- Fills the gap between a travelling beam and the fork of its support roller, so that the roller bears without twisting the beam's rail guides.
- The gap is 1.5 mm by design, and the real one is measured at assembly.
- Above: the flat underside of a steel tube, 66.5 mm wide between its rounded edges.
- Below: the fork's flange, 114.3 × 66 mm and 8 mm thick.
- Four M6 screws pass from the flange into the tube, at 96 × 42 mm about the middle.
- Carries about 1.3 kN, steady, as the beam travels.
- Dry workshop. 20 machines a year, one place on each.

What matters here is an even thickness over the whole flange. A shim that covered only part of it would let the 8 mm flange bend when the screws are tightened. So it takes the full 114.3 × 66 mm, which also stays on the flat of the tube.

It is laser-cut from 1.52 mm S235 sheet, the nominal gap. Sheet comes in steps, so the fitter can pick another thickness from the same cutting file once the gap is known. The load is only 1.3 kN over some 7,400 mm², about 0.2 MPa, and a harder steel would gain nothing.

The holes are 7.5 mm for M6 screws. With that 1.5 mm of play the shim doesn't bind on a screw while the fork is lined up with its track.

The model, in CadQuery:

```python
"""Fork shim."""

import cadquery as cq

SET_PLAY = 1.5  # of a hole by which a piece is lined up before its screws are tightened
FORK_W = 114.3
FORK_L = 66
FORK_SHIM_T = 1.52  # picked at assembly, so that the roller bears without twisting the blocks

result = (
    cq.Workplane("XY")
    .box(FORK_W, FORK_L, FORK_SHIM_T, centered=(True, True, False))
    .faces(">Z")
    .workplane()
    .rarray(96, 42, 2, 2)
    .hole(6 + SET_PLAY)
)
```
